The owner of a household voltage stabilizer reads two displays and presses one button on its front. This part is the facing round them, on a flat, powder-coated steel panel. Datum: the centre of the display area, on the panel's outer face; x across, y up.

- Display openings in the panel: two, each 42 x 19 mm with 1 mm corners, centred at (±25, 9). They must stay fully visible.
- Button: a 9 mm cap at (0, -17) in a 10 mm hole. It stands 4 mm out of the panel and travels 2.5; it must not rub.
- Four standoffs for the display board are pressed into the panel at (±57, ±23). Their ends, 4.2 across, are flush with the outer face and should not be seen.
- Flat panel around the datum: 87 mm to each side, 39 above, 64 below.
- Indoors, 0 to 40 °C, touched by fingers.
- 10,000 a year, at the lowest cost.

Nothing loads this piece; it only has to cover the panel and leave three openings free. A self-adhesive PET film, 0.25 mm thick, does that without screws or clips, and a simple cutting die makes outline and openings together.

The size comes from the four standoff ends. At 140 x 66 the film reaches 13 mm past their centres at the sides and 10 mm above and below, so they are well covered and lie away from its edges, where film begins to lift. The corners have a 5 mm radius, because a sharp corner is the first to be picked up by a finger.

The display openings are 43 x 20 with 1 mm corners, 0.5 mm larger all round than the panel's. The button's hole is 11 mm, which leaves 1 mm all round the cap. Both allow for laying the film by hand: with openings of the panel's own size, a film 0.5 mm off would hide a strip that wide of both display openings and touch the cap. With these, a film 0.5 mm off hides nothing and stays 0.5 mm clear of the cap. A rim of the panel's paint, 0.5 mm wide, shows round each opening, and the film lies right when that rim is even. Being so thin, the film hardly changes how far the button stands out: 3.75 mm instead of 4, still more than its 2.5 mm of travel.

The model, in FreeCAD:

```python
"""Front film."""

import FreeCAD as App
import Part
from FreeCAD import Vector

LCD_RISE = 9
LCDS = [(x, LCD_RISE) for x in (-25, 25)]  # input and output volts
LCD_VIEW = (43, 20, 1)  # width, height, corner radius; 0.5 larger all round than the panel's, for laying by hand
FILM_W, FILM_H, FILM_T, FILM_R = 140, 66, 0.25, 5
BUTTON = (0, -17)
BUTTON_D = 9
BUTTON_HOLE = BUTTON_D + 2  # likewise; the panel's is 10


def rounded_plate(width, height, radius, x=0, y=0):
    """Plate of the film's thickness, centred on x, y, with rounded corners."""
    plate = Part.makeBox(width, height, FILM_T, Vector(x - width / 2, y - height / 2, 0))
    corners = [e for e in plate.Edges if e.BoundBox.ZLength > FILM_T / 2]
    return plate.makeFillet(radius, corners)


film = rounded_plate(FILM_W, FILM_H, FILM_R)
for x, y in LCDS:
    film = film.cut(rounded_plate(*LCD_VIEW, x, y))
film = film.cut(Part.makeCylinder(BUTTON_HOLE / 2, FILM_T, Vector(*BUTTON, 0)))

result = film
Part.show(result)
```
